One cross shaft under the front of a lift table carries both its hydraulic unit and its foot pedal. Measured each way from the middle, the pedal's hub turns on bushes at 10 to 20 mm, the unit's legs sit at 35 to 43 mm, and two fixed hanger plates support the shaft at 44 to 54 mm; all bores are 16 mm. With the relief valve blowing, the legs push with 13.5 kN together and the hub with 2.9 kN, in the same direction. The pedal swings 40° at every stroke, the legs less than 2° over a whole lift. The shaft is slid in from the side once the parts hang in place, and must come out again for service.

Each hanger takes half of 16.4 kN, or 8.2 kN. The legs sit close beside the hangers, so they bring 82% of the load but only 58% of the bending. At the hub's bushes the moment is 8.2 x 34 - 6.75 x 24 = 117 Nm. On a 15.92 mm shaft that is about 295 MPa, too near the yield of ordinary structural steel, so it is alloy steel 42CrMo4.

The shaft is plain, so that it slides through everything from either side. It is 121 mm long, with a 12 mm groove near each end for a standard clip just outside the hangers, where no bending reaches. Chamfered ends find the bores.

It is turned from bright bar and ground centreless, because the lined bushes need a smooth journal with 0.08 mm of play, then zinc plated.

CAD program (OpenSCAD, mm):

```openscad
// Pump shaft.

$fn = 96;

SHAFT_D = 16;
END_PLAY = 0.6;
EDGE = 0.5;
BUSH_PLAY = 0.08;
CLIPS = [[16, 12, 1.3], [12, 9, 1.1], [8, 6, 0.7], [6, 4, 0.7]];  // DIN 6799: shaft, groove, thickness
HANGER_X = 44;
HANGER_T = 10;

// A half section of [diameter, z] points, revolved about z.
module turned(profile) {
    rotate_extrude()
        polygon([for (p = profile) [p[0] / 2, p[1]]]);
}

function groove(outside, root, start, width) =
    [[outside, start], [root, start], [root, start + width], [outside, start + width]];

clip = [for (c = CLIPS) if (c[0] == SHAFT_D) c][0];
root = clip[1];
t = clip[2];
d = SHAFT_D - BUSH_PLAY;
start = HANGER_X + HANGER_T + END_PLAY;
half = concat(
    groove(d, root, start, t + 0.05),
    [[d, start + 6 - EDGE], [d - 2 * EDGE, start + 6], [0, start + 6]]
);

turned(concat([for (i = [len(half) - 1 : -1 : 0]) [half[i][0], -half[i][1]]], half));
```
